Design one pad that serves six places round a pair of battery packs: under each, over each, and on each outer flank.

The packs are 61 wide, 200 long and 70 high, with long edges rounded by 9, and weigh 1.6 kg each. They lie side by side in a metal channel 128 wide inside. From its floor to the lid is 75.5. The pads must stop rattle and keep the packs off the metal, in any attitude and in a 2 g snatch. Separate pads at the packs' ends take the push lengthways. The space is dry and closed, and warms up when the packs work hard. Screwing down the lid must not crush the packs. With six to a vehicle, that makes 120 pads a year.

The gaps set the thickness. Across the channel, 128 − 122 leaves 3 mm on each flank. In height, 75.5 − 70 leaves 5.5 for two pads. At 3 mm thick the upper and lower pads are squeezed by 0.5 between them, about 8%. Solid rubber, with a modulus of 3 to 4 MPa, would then press on each pack with 1 kN or more, or bow the lid. A soft closed-cell sponge, which takes about 0.05 MPa to squeeze by 25%, presses with about 60 N, which holds the packs without crushing them. The flank pads just fill their gap.

The pads must therefore be of such a sponge, not of solid sheet. In EPDM it stays elastic when warm, and a flat strip can be cut from it and glued in place.

The strip is 20 wide, well inside the flat faces left between the rounded edges: 43 on the underside and 52 on the flank. At 190 long it supports nearly the whole pack. A 2 g snatch puts 31 N on 3,800 mm², or 0.008 MPa. Sideways both packs lean on one flank pad: 63 N, or 0.017 MPa, which squeezes the sponge by about 0.25 and still keeps them off the metal. Corners are rounded by 3 so that they do not lift.

The part in build123d (millimetres):

```python
"""Battery pad."""

from build123d import *

PAD_W = 20
PAD_L = 190
PAD_T = 3
Z = Vector(0, 0, 1)


def outline(points, plane=Plane.XY):
    """A face through (u, v) or (u, v, corner radius)."""
    face = Face(Wire.make_polygon([p[:2] for p in points]))
    for u, v, *radius in points:
        if radius:
            face = face.fillet_2d(radius[0], [face.vertices().sort_by_distance((u, v, 0))[0]])
    return plane * face


def rectangle(u0, u1, v0, v1, radius=0):
    return [(u, v, radius) if radius else (u, v) for u, v in ((u0, v0), (u1, v0), (u1, v1), (u0, v1))]


length = PAD_L

with BuildPart() as pad:
    extrude(outline(rectangle(-PAD_W / 2, PAD_W / 2, -length / 2, length / 2, 3)), PAD_T, dir=Z)

result = pad.part
```
